- The tube carries a robot's wrist and lets its drive shaft through.
- Datum: the rear joint face; the front joint face is 366 ahead.
- Rear neighbour: 138 outside, bore 108, twenty M5 threads on a 128 circle, a 4 mm clocking pin at the top at radius 64.
- Front neighbour: 114 outside, spigot 83.8 × 5, sixteen M4 threads on a 105 circle, a 4 mm dowel at the top at radius 52.5.
- Inside: a shaft of 25 at up to 4,000 rpm.
- On top: a hose clip with one M5 screw, seated 59 above the axis and 153 ahead.
- Load: at most 750 N m of bending at the rear, less toward the front, and 137 N m of torque. Weight counts, as the arm lifts it.
- All joint screws must be reachable from outside.
- 300 a year; no money for permanent dies.

A hollow taper suits a load that falls toward the wrist. Turned from solid, most of the bar would become chips, so the tube is sand-cast in A356 round one core that leaves by both ends. It is tempered, and only the ends are turned.

The skin falls from 117 to 95 across, with walls of about 7 along the taper. Even the full 750 N m on the 97 × 84 section gives 19 MPa, against a yield of 165. Casting sets the wall, not strength.

The rear flange is 8 thick, with a spigot of 107.96 into the 108 bore. The front one is 9 thick, with an 84 bore for the spigot. Both stand out beyond the skin, so the screws go in from outside, and the heads clear it by more than 1 mm. A small cast pad, faced and tapped M5, carries the hose clip.

The part in CadQuery (millimetres):

```python
"""Forearm tube. Its axis is z, toward the wrist, and y is up; the rear joint face lies at z = 284."""

from math import radians, tan
import cadquery as cq

SLIP = 0.04  # a pilot is this much under its H7 bore
LEAD = 0.5  # lead-in chamfer
BREAK = 0.5
POINT = 140  # drill point
PITCH = {5: 0.8}
CLEARANCE = {4: 4.5, 5: 5.5}
DOWEL = 4  # one dowel clocks each round flange

ROOT_END = 284
ROOT_D = 138
ROOT_BORE, TUBE_CIRCLE = 108, 128
TUBE_FLANGE, TUBE_NECK, TUBE_END, WRIST_D, WRIST_PILOT, WRIST_CIRCLE = 292, 641, 650, 114, 84, 105
TUBE_SKIN = [(117, TUBE_FLANGE + 6), (112, 357), (97, 490), (95, TUBE_NECK - 6)]  # diameter, z
TUBE_ROOM = [(80, TUBE_NECK - 10), (84, 490), (98, 357), (96, TUBE_FLANGE)]
BEND = 900  # radius where the tube's slope changes
CLIP_X = 437
CLIP_SEAT = 59
CLIP_TAP, CLIP_TAP_DEPTH = 5, 9


def bend(before, corner, after):
    """The ends of the arc that rounds a corner between two (diameter, z) neighbours."""
    before, here, after = (cq.Vector(d / 2, z) for d, z in (before, corner, after))
    back, on = (before - here).normalized(), (after - here).normalized()
    reach = BEND / tan(back.getAngle(on) / 2)
    a, b = here + back * reach, here + on * reach
    return (a.x, a.y), (b.x, b.y)


skin_root, skin_wrist = bend(*TUBE_SKIN[:3]), bend(*TUBE_SKIN[1:])
room_wrist = bend(*TUBE_ROOM[:3])
bore_r, pilot_r = TUBE_ROOM[-1][0] / 2, (ROOT_BORE - SLIP) / 2
root_r, wrist_r, wrist_pilot_r = ROOT_D / 2, WRIST_D / 2, WRIST_PILOT / 2

tube = (
    cq.Workplane("XZ")
    # root pilot and flange
    .moveTo(bore_r, ROOT_END - 5 + LEAD)
    .lineTo(bore_r + LEAD, ROOT_END - 5)
    .lineTo(pilot_r - 1, ROOT_END - 5)
    .lineTo(pilot_r, ROOT_END - 4)
    .lineTo(pilot_r, ROOT_END)
    .lineTo(root_r - LEAD, ROOT_END)
    .lineTo(root_r, ROOT_END + LEAD)
    .lineTo(root_r, TUBE_FLANGE - BREAK)
    .lineTo(root_r - BREAK, TUBE_FLANGE)
    .lineTo(TUBE_SKIN[0][0] / 2, TUBE_FLANGE)
    # skin
    .lineTo(TUBE_SKIN[0][0] / 2, TUBE_SKIN[0][1])
    .lineTo(*skin_root[0])
    .tangentArcPoint(skin_root[1], relative=False)
    .lineTo(*skin_wrist[0])
    .tangentArcPoint(skin_wrist[1], relative=False)
    .lineTo(TUBE_SKIN[-1][0] / 2, TUBE_SKIN[-1][1])
    .lineTo(TUBE_SKIN[-1][0] / 2, TUBE_NECK)
    # wrist flange and its pilot bore
    .lineTo(wrist_r - BREAK, TUBE_NECK)
    .lineTo(wrist_r, TUBE_NECK + BREAK)
    .lineTo(wrist_r, TUBE_END - LEAD)
    .lineTo(wrist_r - LEAD, TUBE_END)
    .lineTo(wrist_pilot_r + LEAD, TUBE_END)
    .lineTo(wrist_pilot_r, TUBE_END - LEAD)
    .lineTo(wrist_pilot_r, TUBE_END - 7)
    .lineTo(TUBE_ROOM[0][0] / 2, TUBE_END - 7)
    # room inside
    .lineTo(TUBE_ROOM[0][0] / 2, TUBE_ROOM[0][1])
    .lineTo(*room_wrist[0])
    .tangentArcPoint(room_wrist[1], relative=False)
    .lineTo(TUBE_ROOM[2][0] / 2, TUBE_ROOM[2][1])
    .lineTo(bore_r, TUBE_FLANGE)
    .close()
    .revolve(360, (0, 0, 0), (0, 1, 0))
)

clip_pad = (
    cq.Workplane("ZX", origin=(0, CLIP_SEAT - 12, CLIP_X))
    .placeSketch(cq.Sketch().rect(24, 24).vertices().fillet(5))
    .extrude(12, taper=6)
)

root_face = cq.Workplane("XY", origin=(0, 0, ROOT_END))
tube_bolts = root_face.polarArray(TUBE_CIRCLE / 2, 9, 360, 20).circle(CLEARANCE[5] / 2).extrude(TUBE_FLANGE - ROOT_END)
tube_dowel = root_face.center(0, TUBE_CIRCLE / 2).circle(DOWEL / 2).extrude(TUBE_FLANGE - ROOT_END)

wrist_neck = cq.Workplane("XY", origin=(0, 0, TUBE_NECK))
wrist_bolts = wrist_neck.polarArray(WRIST_CIRCLE / 2, 11.25, 360, 16).circle(CLEARANCE[4] / 2).extrude(TUBE_END - TUBE_NECK)
wrist_dowel = wrist_neck.center(0, WRIST_CIRCLE / 2).circle(DOWEL / 2).extrude(TUBE_END - TUBE_NECK)

# the clip's tapped hole, with its drill running two pitches deeper
drill_r = (CLIP_TAP - PITCH[CLIP_TAP]) / 2
drill_depth = CLIP_TAP_DEPTH + 2 * PITCH[CLIP_TAP]
clip_tap = (
    cq.Workplane("XY", origin=(0, CLIP_SEAT, CLIP_X))
    .polyline([
        (0, 0),
        (CLIP_TAP / 2, 0),
        (CLIP_TAP / 2, -CLIP_TAP_DEPTH),
        (drill_r, -CLIP_TAP_DEPTH),
        (drill_r, -drill_depth),
        (0, -drill_depth - drill_r / tan(radians(POINT / 2))),
    ])
    .close()
    .revolve(360, (0, 0, 0), (0, 1, 0))
)

result = (
    tube.union(clip_pad)
    .cut(tube_bolts)
    .cut(tube_dowel)
    .cut(wrist_bolts)
    .cut(wrist_dowel)
    .cut(clip_tap)
)
```
